This part carries a free-running wheel in the fork of a pool robot and must go in by hand, without tools or loose pieces. The wheel's hub is 17 mm long with an 8.6 mm bore. Measured along the wheel's axis from its mid-plane, the fork's legs run from 8.9 to 12.2 mm on either side; one has an 8.4 mm hole, the other a 7.2 mm hole, and ribs on their outer faces begin 9 mm above the axis. The load is up to 70 N at about 113 rpm in sandy, chlorinated water; there is 25 mm of room on either side of the mid-plane, and the yearly need is 120,000.

Two different holes allow a snap fit from one side. The 8.2 mm journal fills the large hole and the hub, then steps down to a 7 mm neck for the small one. The barbs behind the neck measure 8.1 mm across, so they pass hub and first leg freely and close only in the last hole. Acetal suits both the snap and a wet plain bearing.

A 2 mm slit, 13 mm long, makes two arms about 10 mm long. Each closes by 0.45 mm, a strain of about 2%. The slit stops 2.4 mm short of the middle. With 70 N at mid-span, the bending at its end is 35 × 8.15 = 285 N mm. In the weaker direction, across the slit, the small hole presses on one arm alone. With a section modulus of about 7.1 mm³, that arm sees about 40 MPa. Acetal yields at about 60 MPa, so the arm bears this as a passing peak, with a factor of 1.5, but not as a standing load. The wheel may run under 70 N, and the round axle can turn in its holes until the slit lies across the load, so as drawn it misses that need. The head must gain two prongs that reach 12 mm above the axis, one on each side of the leg's rib, to keep the slit upright, in line with the wheel's load. Both arms then bend edgewise, with a section modulus of about 37 mm³ together, and see about 8 MPa.

The head is 13 mm across, so it stays under the ribs. A bore of 3.2 mm at its closed end keeps the journal's wall near 2.5 mm, against sink marks.

The model, in CadQuery:

```python
"""Axle."""

from math import radians, tan
import cadquery as cq

DRAFT = 1.0
FINE_DRAFT = 0.6  # ribs, bosses and bores
AXLE_HEAD_D = 13
AXLE_D, AXLE_NECK_D, AXLE_BARB, AXLE_TIP, AXLE_BORE, AXLE_SLIT = 8.2, 7, 0.6, 3, 3.2, 13
FORK_GAP = 17.8
FORK_LEG_T = 3.6
AXLE_HALF = FORK_GAP / 2 + FORK_LEG_T - 0.1


def slope(angle):
    return tan(radians(angle))


def peg(d, start, end, draft=FINE_DRAFT):
    """A core pin up along z, of diameter d at its free end and thicker toward its start."""
    length = end - start
    return cq.Workplane(obj=cq.Solid.makeCone(d / 2 + length * slope(draft), d / 2, length, cq.Vector(0, 0, start)))


def axle_slit():
    return (
        cq.Workplane("XY", origin=(0, 0, -AXLE_HALF - AXLE_TIP))
        .rect(2, AXLE_HEAD_D - 2)
        .extrude(AXLE_SLIT, taper=DRAFT)
    )


r, tip, shoulder = AXLE_NECK_D / 2, -AXLE_HALF - AXLE_TIP, 0.3 - FORK_GAP / 2
barb = (
    cq.Workplane("XZ")
    .polyline([(0, -AXLE_HALF), (r - 0.05, -AXLE_HALF), (r - 0.05, -AXLE_HALF - 0.6), (r - 1, tip), (0, tip)])
    .close()
    .revolve(360, (0, 0), (0, 1))
)
axle = (
    cq.Workplane("XZ")
    .polyline([
        (0, AXLE_HALF + 2), (AXLE_HEAD_D / 2, AXLE_HALF + 2), (AXLE_HEAD_D / 2, AXLE_HALF), (AXLE_D / 2, AXLE_HALF),
        (AXLE_D / 2, shoulder + 0.6), (r, shoulder), (r, -AXLE_HALF), (0, -AXLE_HALF),
    ])
    .close()
    .revolve(360, (0, 0), (0, 1))
    .faces(">Z").edges("%CIRCLE").fillet(0.6)
    # each barb is a round of the neck's size set outward, so that the pair closes to the fork's hole
    .union(barb.translate((AXLE_BARB, 0, 0)))
    .union(barb.translate((-AXLE_BARB, 0, 0)))
    .cut(peg(AXLE_BORE, tip, AXLE_HALF))
    .cut(axle_slit())
)

result = axle
```
